Design the tube carrier of a mini centrifuge that spins at 6,000 rpm and needs at least 1,750 g at the tips of eight microtubes (body 10.8 mm, rim 13 mm, 39 to 40.6 mm long, 3 g full). Heights count from the carrier's lower end: a fixed cone tops out 2 mm below it, and its collar round the shaft, up to 9.6 mm in diameter, ends 0.8 mm below it, a deck lies 15 mm below, and a dome leaves 55 mm of radius at the tips' level. It is driven through a brass hub, 13 mm in diameter, from 1 to 11 mm up, grooved to 11.5 mm for part of its height, whose radial M3 set screw at 4 mm must be reached with a key. Sample may drip on it, and it is rinsed by hand; 20,000 a year.

Tilting the tubes 45 degrees on a seat circle of 22 mm radius puts their tips near 49 mm radius, or 1,970 g. The 16.8 mm pitch leaves over 3 mm between the 13.6 mm flat seats. Holes are 11.0 mm with a 0.5 mm lead-in.

Each full tube pulls about 44 N. Eight make 56 N of hoop tension in a skirt of over 30 mm² section, so under 2 MPa. PA6-GF30 has ample strength and is moulded straight round the hub, whose groove locks it lengthwise. The skirt reaches 40.5 mm radius, and its lip is rounded because the tubes lean on it at speed.

Tilted holes would normally need eight side cores. An upright groove in each flank lets the two mould halves meet inside the hole instead. A 3.6 mm way through the neck admits the key. The neck ends 1 mm below the hub as a drip edge that keeps liquid off the shaft.

The part in CadQuery (millimetres):

```python
"""Rotor."""

import math
import cadquery as cq

tube_count, tube_d, tube_angle, seat_r, seat_z = 8, 11, 45, 22, 18
spot_d, spot_depth, tube_lead, flank_depth, flank_w = 13.6, 0.2, 0.5, 1.65, 2.4
rotor_r, rotor_rim_r, rotor_rim_z, shoulder_z, rotor_skirt_z = 40.5, 32, 23, 20, 11
dish_z, dish_drop, boss_z, neck_r, dimple_d = 10.5, 4.3, 13.5, 9.25, 3  # the dimple, where the sprue is drilled off
hub_z, hub_d, hub_length, hub_chamfer, hub_groove, set_screw_z, key_d = 1, 13, 10, 1, (11.5, 5.5, 7.5), 3, 3.6


def dish(z, under=0):
    """The point at height z on the cone that the tubes' rims lie on, or on one so far under it."""
    return seat_r + (z - seat_z + under) / math.tan(math.radians(tube_angle)), z


def tube_hole():
    """The bore, its lead-in and a flat seat for the tube's rim."""
    r, spot = tube_d / 2, spot_d / 2
    hole = (
        cq.Workplane("XZ", origin=(0, 0, -spot_depth))
        .polyline([(0, -8), (r, -8), (r, -tube_lead), (r + 1.1 * tube_lead, 0), (spot, 0), (spot + 1.7, 1.5), (0, 1.5)])
        .close()
        .revolve(360, (0, 0, 0), (0, 1, 0))
    )
    # an upright groove in each flank frees the mould's halves
    groove = (
        cq.Workplane("XY")
        .slot2D(tube_d + 0.5, flank_w, 90)
        .extrude(4, both=True)
        .rotate((0, 0, 0), (0, 1, 0), tube_angle)
        .translate((0, 0, -flank_depth))
    )
    return hole.union(groove)


def hub_blank():
    d, z0, z1 = hub_groove
    groove = cq.Workplane("XY", origin=(0, 0, z0)).circle(hub_d / 2).circle(d / 2).extrude(z1 - z0)
    return (
        cq.Workplane("XY")
        .circle(hub_d / 2)
        .extrude(hub_length)
        .cut(groove)
        .faces(">Z")
        .edges()
        .chamfer(hub_chamfer)
    )


top = [(0, boss_z - 0.3 * dimple_d), (dimple_d / 2, boss_z), (neck_r - 1.5, boss_z), (neck_r - 1, dish_z), dish(dish_z), dish(rotor_rim_z), (rotor_rim_r, rotor_rim_z), (rotor_rim_r + 0.7, shoulder_z), (rotor_r - 0.1, rotor_skirt_z + 1.2)]
# The skirt's inside runs 0.4 from the tubes, which lean on it at speed
under = [(rotor_r, rotor_skirt_z), (rotor_r - 3.3, rotor_skirt_z), dish(shoulder_z, dish_drop), dish(dish_z - 3, dish_drop), (neck_r + 0.15, dish_z - 3), (neck_r, 0), (0, 0)]
half = (
    cq.Sketch()
    .polygon([*top, *under, top[0]])
    .vertices(">Y")
    .fillet(1)
    .reset()
    .vertices()
    .filter(lambda v: v.Y in (dish_z, dish_z - 3, shoulder_z) or v.Y == boss_z and v.X > dimple_d)
    .fillet(1.2)
    .reset()
    .vertices()
    .filter(lambda v: v.Y == rotor_skirt_z and v.X < rotor_r - 1)
    .fillet(1.5)
    .reset()
)
rotor = cq.Workplane("XZ").placeSketch(half).revolve(360, (0, 0, 0), (0, 1, 0))

tube = tube_hole().rotate((0, 0, 0), (0, 1, 0), -tube_angle).translate((seat_r, 0, seat_z))
for k in range(tube_count):
    rotor = rotor.cut(tube.rotate((0, 0, 0), (0, 0, 1), k * 360 / tube_count))

rotor = rotor.cut(hub_blank().translate((0, 0, hub_z)))
rotor = rotor.cut(cq.Workplane("XY").circle(hub_d / 2).extrude(hub_z))  # leaves a drip edge round the fixed cone's collar

# way for the set screw's key
key_way = (
    cq.Workplane("YZ", origin=(hub_d / 2 - 1, 0, hub_z + set_screw_z))
    .circle(key_d / 2)
    .extrude(neck_r)
)
result = rotor.cut(key_way)
```
